- Outer case of a bench plate washer: wash bay left, display and incubator right, 230 V inside.
- Datum: x from the middle, y from the front, z from the bench.
- Base: 396 x 326 mm, top at z 15; M3 standoffs at (-160, 55), 40 mm high, and (50, 14), (145, 14), 60 mm high.
- Bay: a slide 158 mm wide runs at x -86, underside z 68, over a drip tray. The head's arm enters from behind, where a sheet-metal wall catches splashes; a bulkhead at x 27.5 parts the liquids from the mains.
- Bay cover: hinge screws at x -144.5 and -8.5, z 192; 8 N at 169 mm from the hinge. Its stay runs on a button on the bay's left cheek, held at y 99, z 152 by a 2.9 mm tapping screw.
- Display bezel: centre x 106, z 148, leaning back 22.5°; 6 mm bosses at ±65, ±40.
- Heater plate: top z 190.5, centre (105.5, 195), with a 3 mm foam frame on it, 155 x 194 mm inside. Lid lugs, 8 x 5 mm, rise at x 42 and 169, y 301. Four 2.9 mm tapping screws hold the plate from below, at ±50, ±105 from its centre.
- Rear panel, 346 x 110 mm, inside the rear wall: M3 threads at x 0 and ±150, z 118.
- Wiped with 70% ethanol.
- 1,000 a year for five years.

Liquid is handled beside mains voltage, so the case should have no seams round the bay or the console. That calls for one moulding, and 5,000 pieces can carry the tool. ABS V0 is flame-retardant; the wall is 3 mm throughout.

- **Draft:** 2° on most outer walls, 5.5° on the left one and 1 to 3° in the bay let it leave the mould.
- **Bay:** 182 mm wide at the deck. A recess at z 66 clears the slide by 2 mm, and an opening 116 mm wide and 92 mm deep, from y 18 to the floor's open rear edge at y 110, lets spills fall into the tray.
- **Display window, 136.4 x 86.4 mm:** its corners centre the bezel's bosses with 0.2 mm of play.
- **Incubator:** a collar ends at z 192.5, 2 mm above the heater plate, and squeezes the foam by a third. The lid's lugs need two slots outside that seal, and a spill there would run through the gap round each, up to 0.25 mm, into a case with 230 V inside. The lugs don't move in their slots, so neutral-cure silicone seals them. The lid goes on before the heater plate, which would hide the gaps, and a fine nozzle runs a bead round each lug from below. The plate is screwed to the lugs while the silicone is wet, so that it cures with them in place. To change the lid, the plate comes off and the beads are cut and renewed.
- **Fixing:** three bosses take threaded inserts for the standoffs.
- **Cross holes:** the screw holes in upright walls are drilled afterwards, which saves slides in the mould.

The part in FreeCAD (millimetres):

```python
"""Shell."""

import FreeCAD as App
import Part
from FreeCAD import Vector
from math import cos, radians, tan

WIDTH, DEPTH, CORNER, EDGE, WALL = 400, 330, 14, 5, 3
FOOT_H = 12
BASE_T = 3
RIM = FOOT_H + BASE_T
DRAFT, LEFT_LEAN, BAY_DRAFT, CHEEK_DRAFT = 2, 5.5, 3, 1
DECK_Z, RECESS_Z, LEDGE_Z, TOP_Z, HOOD_Z, BROW_Z = 70, 66, 84, 202, 210, 186
SLOPE_Y, SLOPE_Z, SLOPE = 20, 92, 22.5  # foot of the console's slope, and its lean from upright
BAY_X, BAY_LEFT, BAY_RIGHT, BAY_BACK, BAY_COVE, HOOD_RIGHT = -86, -170, 12, 115, 4, 24
PAD_AT, PAD_H = (BAY_LEFT - 14, 19), 6
PILLAR_H, CONSOLE_PILLAR = 40, 60
CASE_BOSSES = [(-160, 55), (50, 14), (145, 14)]
RIB_T, RIB_DEEP, RIB_YS = 1.6, 3, (110, 275)  # the side walls stand on the base by these ribs
BOSS_FEET = [(x, y, RIM + h) for (x, y), h in zip(CASE_BOSSES, (PILLAR_H, CONSOLE_PILLAR, CONSOLE_PILLAR))]
PANEL_W = 346
PANEL_H = 110
PANEL_SCREWS = [(x, PANEL_H - 7) for x in (-150, 0, 150)]
SCREEN_X = 106
SCREEN_Z = 148
BEZEL_BOSS_D = 6
BEZEL_SCREWS = [(x, y) for x in (-65, 65) for y in (-40, 40)]
WINDOW_W, WINDOW_H = (2 * c + BEZEL_BOSS_D + 0.4 for c in BEZEL_SCREWS[-1])  # its corners centre the bezel's bosses
LID_X = 105.5
LID_Y = 195
LID_L = 218
WELL_W, WELL_L, WELL_R, WELL_Z = 155, 194, 5, 192.5  # takes two lidded SBS plates, with 13.6 for a finger at each end
FOAM_GAP = 2
HEAT_SCREWS = [(x, y) for x in (-50, 50) for y in (-105, 105)]
KNUCKLE_R = 3
LUG_W = 5
LUG_T = 8
LID_AXIS_Y = LID_Y + LID_L / 2 - KNUCKLE_R
LID_HEEL = 5
LID_LUGS = (-63.5, 63.5)
COVER_X = -76.5
HINGE_Z = 205.5
HINGE_OFF = 6
HINGE_SCREW = 13
HINGES = (-68, 68)
HINGE_Y = BAY_BACK + (HINGE_Z - DECK_Z) * tan(radians(BAY_DRAFT)) - HINGE_OFF / cos(radians(BAY_DRAFT))
BUTTON_Y = 99
BUTTON_Z = 152
BUTTON_D = 7
TRAY_W = 132


def rise(run, angle):
    return run * tan(radians(angle))


X, Y, Z = Vector(1, 0, 0), Vector(0, 1, 0), Vector(0, 0, 1)
XY = App.Placement()
XZ = App.Placement(Vector(0, 0, 0), App.Rotation(X, 90))  # z points to the front
YZ = App.Placement(Vector(0, 0, 0), App.Rotation(Vector(1, 1, 1), 120))
ON_SCREEN = App.Placement(Vector(SCREEN_X, SLOPE_Y + rise(SCREEN_Z - SLOPE_Z, SLOPE), SCREEN_Z), App.Rotation(X, 90 - SLOPE))
ON_PANEL = App.Placement(Vector(0, DEPTH - WALL, RIM), App.Rotation(X, 90 + DRAFT))  # the rear panel's outer face; z points into the case
ON_HINGES = [App.Placement(Vector(COVER_X + x, HINGE_Y, HINGE_Z), App.Rotation(X, -BAY_DRAFT)) for x in HINGES]
BUTTON_X = BAY_LEFT - rise(BUTTON_Z - BUTTON_D / 2 - DECK_Z, CHEEK_DRAFT)


def outline(corners, grow=0):
    """A wire through corners (u, v) or (u, v, radius), moved outwards by grow."""
    points = [Vector(c[0], c[1], 0) for c in corners]
    following = points[1:] + points[:1]
    ways = [(q - p).normalize() for p, q in zip(points, following)]
    side = 1 if sum(p.cross(q).z for p, q in zip(points, following)) > 0 else -1
    stops = []
    for corner, p, a, b in zip(corners, points, ways[-1:] + ways[:-1], ways):
        p = p + (a + b).cross(Z) * (side * grow / (1 + a.dot(b)))
        if len(corner) == 3:
            convex = a.cross(b).z * side > 0
            r = corner[2] + (grow if convex else -grow)
            half = a.getAngle(b) / 2
            run = r * tan(half)
            middle = p + (b - a).normalize() * (r / cos(half) - r)
            stops.append((p - a * run, middle, p + b * run))
        else:
            stops.append((p,))
    edges = []
    for stop, following_stop in zip(stops, stops[1:] + stops[:1]):
        if len(stop) == 3:
            edges.append(Part.Arc(*stop).toShape())
        edges.append(Part.LineSegment(stop[-1], following_stop[0]).toShape())
    return Part.Wire(edges)


def rectangle(x, y, w, h, *radius):
    """The corners of a rectangle centred at (x, y)."""
    return [(x + i * w / 2, y + j * h / 2, *radius) for i, j in ((-1, -1), (1, -1), (1, 1), (-1, 1))]


def prism(place, corners, low, high, grow=0):
    """A straight prism on an outline, from low to high along the z axis of its place."""
    face = Part.Face(outline(corners, grow).translated(Vector(0, 0, low)))
    return face.extrude(Vector(0, 0, high - low)).transformed(place.toMatrix())


def drafted(corners, z, height, taper):
    """A prism that stands on an outline at z and narrows upwards by the taper."""
    foot = outline(corners).translated(Vector(0, 0, z))
    top = outline(corners, -rise(height, taper)).translated(Vector(0, 0, z + height))
    return Part.makeLoft([foot, top], True, True)


def case_block(t):
    """The drafted block from which the case is carved, t inside its skin."""
    low, high = RIM - t, HOOD_Z + 10
    front = [(-WIDTH / 2 + t + rise(z - RIM, LEFT_LEAN), z) for z in (high, low)]
    front += [(WIDTH / 2 - t - rise(z - RIM, DRAFT), z) for z in (low, high)]
    side = [(t + rise(z - RIM, DRAFT), z) for z in (high, low)]
    side += [(DEPTH - t - rise(z - RIM, DRAFT), z) for z in (low, high)]
    block = prism(XZ, front, -2 * DEPTH, 2 * DEPTH).common(prism(YZ, side, -WIDTH, WIDTH))
    uprights = [e for e in block.Edges if abs(e.CenterOfMass.z - (low + high) / 2) < 1]
    return block.makeFillet(CORNER - t, uprights)


def creases(part):
    """The edges above the rim at which two faces meet at an angle."""
    found = []
    for edge in part.Edges:
        if edge.CenterOfMass.z > RIM + 1:
            middle = edge.valueAt((edge.FirstParameter + edge.LastParameter) / 2)
            n = [f.normalAt(*f.Surface.parameter(middle)) for f in part.ancestorsOfType(edge, Part.Face)]
            if abs(n[0].dot(n[-1])) < 0.99:
                found.append(edge)
    return found


def case_section(t, skyline, front=None):
    """The block under a skyline (y, z, radius) and under one seen from the front (x, z, radius), with its edges rounded."""
    section = case_block(t)
    for place, line in [(YZ, skyline)] + [(XZ, front)] * bool(front):
        under = [(line[0][0], -20), *line, (DEPTH + 20, line[-1][1]), (DEPTH + 20, -20)]
        section = section.common(prism(place, under, -WIDTH, WIDTH, -t))
    return section.makeFillet(EDGE - t, creases(section))


def bay_back(z):
    return BAY_BACK + rise(z - DECK_Z, BAY_DRAFT)


def before_bay_back(t):
    """All the room in front of the bay's back, moved t to the rear."""
    low, high = DECK_Z - 30, HOOD_Z + 100
    return prism(YZ, [(-100, low), (bay_back(low) + t, low), (bay_back(high) + t, high), (-100, high)], -WIDTH, WIDTH)


def case_console(t):
    """The deck and, to its right, the ledge, the slope for the display and the flat top."""
    return case_section(t, [(-20, LEDGE_Z - 9), (SLOPE_Y, SLOPE_Z, 6), (SLOPE_Y + rise(TOP_Z - SLOPE_Z, SLOPE), TOP_Z, 8)],
                        [(-WIDTH, DECK_Z), (BAY_RIGHT, DECK_Z, BAY_COVE), (BAY_RIGHT + rise(200, BAY_DRAFT), DECK_Z + 200)])


def case_hood(t):
    """The left half: the bay's sloping cheek, the brow and the raised top behind it."""
    hood = case_section(t, [(-20, DECK_Z - 12), (7, DECK_Z - 12, 6), (116, TOP_Z, 8), (136, TOP_Z, 20), (160, HOOD_Z, 20)])
    right = [(HOOD_RIGHT - t - rise(z - TOP_Z, CHEEK_DRAFT), z) for z in (-20, HOOD_Z + 40)]
    hood = hood.common(prism(XZ, [(-WIDTH, -20), *right, (-WIDTH, HOOD_Z + 40)], -2 * DEPTH, 2 * DEPTH))
    bay = drafted([(BAY_LEFT - 13 - t, -30), (60, -30), (60, 160), (BAY_LEFT - t, 160), (BAY_LEFT - t, 88 + t / 2),
                   (BAY_LEFT - 4.5 - t, 82 + t / 2), (BAY_LEFT - 13 - t, 20)], DECK_Z - t, HOOD_Z, -CHEEK_DRAFT)
    hood = hood.cut(bay.common(before_bay_back(t)))
    if not t:
        brow = [e for e in hood.Edges if e.BoundBox.XLength > 100 and abs(e.CenterOfMass.z - TOP_Z) < 0.1 and e.CenterOfMass.y < 125]
        hood = hood.makeFillet(WALL, brow)
    return hood


def case_hull(t):
    """The closed form of the shell (t = 0), or the room in it (t = WALL)."""
    hull = case_console(t).fuse(case_hood(t))

    # pad at the cheek's foot
    pad = drafted(rectangle(*PAD_AT, 13 - 2 * t, 20 - 2 * t, 4.5 - t), DECK_Z - 5, 5 + PAD_H - t, BAY_DRAFT)
    pad = pad.makeFillet(3.5 - t, [e for e in pad.Edges if e.CenterOfMass.z > DECK_Z + PAD_H - t - 0.1])
    hull = hull.fuse(pad)

    if t:  # one room behind the bay
        room = [(bay_back(z) + t, z) for z in (TOP_Z - t, RIM)] + [(DEPTH - 30, RIM), (DEPTH - 30, TOP_Z - t)]
        hull = hull.fuse(prism(YZ, room, 0, HOOD_RIGHT + 10))
    hull = hull.removeSplitter()

    # recess under the carrier
    recess = drafted([(-177 - t, 14 - t, 3 + t), (-4 + t, 14 - t, 3 + t), (-4 + t, BAY_BACK + 10), (-167.5 - t, BAY_BACK + 10),
                      (-167.5 - t, 84 + t / 2), (-177 - t, 34)], RECESS_Z - t, DECK_Z - RECESS_Z + 1, -DRAFT)
    hull = hull.cut(recess.common(before_bay_back(t)))

    # incubator well
    well = rectangle(LID_X, LID_Y, WELL_W + 2 * t, WELL_L + 2 * t, WELL_R + t)
    return hull.cut(drafted(well, WELL_Z, TOP_Z - WELL_Z + 1, -DRAFT))


def shell_moulding():
    shell = case_hull(0).cut(case_hull(WALL))

    # the bay is open behind, under the brow
    shell = shell.cut(prism(XZ, [(BAY_LEFT + 1, DECK_Z - 10), (BAY_RIGHT - 1, DECK_Z - 10), (BAY_RIGHT - 2.5, BROW_Z, 2), (BAY_LEFT + 2.5, BROW_Z, 2)],
                            -BAY_BACK - 15, -BAY_BACK + 5))
    # opening over the drip tray
    shell = shell.cut(prism(XY, rectangle(BAY_X, 80, TRAY_W - 16, 124, 5), DECK_Z - 10, DECK_Z))
    shell = shell.cut(prism(ON_SCREEN, rectangle(0, 0, WINDOW_W, WINDOW_H), -WALL - 1, WALL + 1))
    # notch for the rear panel
    shell = shell.cut(prism(ON_PANEL, [(-PANEL_W / 2 + 6, -5), (PANEL_W / 2 - 6, -5), (PANEL_W / 2 - 8, PANEL_H - 14, 4), (-PANEL_W / 2 + 8, PANEL_H - 14, 4)],
                            -WALL - 1, WALL + 1))

    # bosses for M3 inserts
    for foot, top in zip(BOSS_FEET, (RECESS_Z - 2, LEDGE_Z + 3, LEDGE_Z + 3)):
        at, h = Vector(*foot), top - foot[2]
        shell = shell.fuse(Part.makeCone(4, 4 + rise(h, 0.6), h, at))
        shell = shell.cut(Part.makeCone(1.9, 1.8, h - 1, at))
        shell = shell.cut(Part.makeCylinder(2, 6, at))
    for x, y in HEAT_SCREWS:
        at = Vector(LID_X + x, LID_Y + y, WELL_Z - FOAM_GAP)
        shell = shell.fuse(Part.makeCone(3, 3.2, 9, at))
        shell = shell.cut(Part.makeCone(1.18, 1.1, 8.8, at))

    # rib for the stay button's screw
    rib = Part.makeCone(2.6, 3.3, 40, Vector(BUTTON_X - WALL - 1, BUTTON_Y, BUTTON_Z - 4))
    shell = shell.fuse(rib.common(case_hood(1)))

    block = case_block(1)
    for s in (-1, 1):
        for y in RIB_YS:
            rib = drafted(rectangle(s * (WIDTH / 2 - WALL), y, 2 * RIB_DEEP, RIB_T), RIM, 130, -0.55)
            shell = shell.fuse(rib.common(block))

    # for the lid's lugs, which are sealed from below with silicone (not drawn)
    for x in LID_LUGS:
        w, d = LUG_T + 0.5, LUG_W + 0.4
        shell = shell.cut(Part.makeBox(w, d, WALL, Vector(LID_X + x - w / 2, LID_AXIS_Y - d / 2, TOP_Z - WALL)))
    # this rib carries the open lid's heel down to the heat plate
    heel = rectangle(LID_X, LID_AXIS_Y + LID_HEEL, WELL_W, RIB_T)
    shell = shell.fuse(drafted(heel, WELL_Z - FOAM_GAP, TOP_Z - WELL_Z + FOAM_GAP, -1) if False else drafted(heel, WELL_Z - FOAM_GAP, TOP_Z - WELL_Z, -1))
    # dimple in the pad
    return shell.cut(Part.makeCylinder(1.2, 0.6, Vector(*PAD_AT, DECK_Z + PAD_H - 0.6)))


def shell_holes():
    """Cross holes, drilled after moulding."""
    hinge = Part.makeCylinder(3.2 / 2, WALL + 1, Vector(0, HINGE_OFF - 0.1, -HINGE_SCREW), Y)
    return [*[hinge.transformed(at.toMatrix()) for at in ON_HINGES],
            *[Part.makeCylinder(3.4 / 2, WALL + 1, Vector(x, y, -WALL - 0.1)).transformed(ON_PANEL.toMatrix()) for x, y in PANEL_SCREWS],
            Part.makeCylinder(2.3 / 2, WALL + 5, Vector(BUTTON_X + 0.1, BUTTON_Y, BUTTON_Z), -X)]


moulding = shell_moulding()
holes = shell_holes()

result = moulding.cut(holes).removeSplitter()
Part.show(result)
```
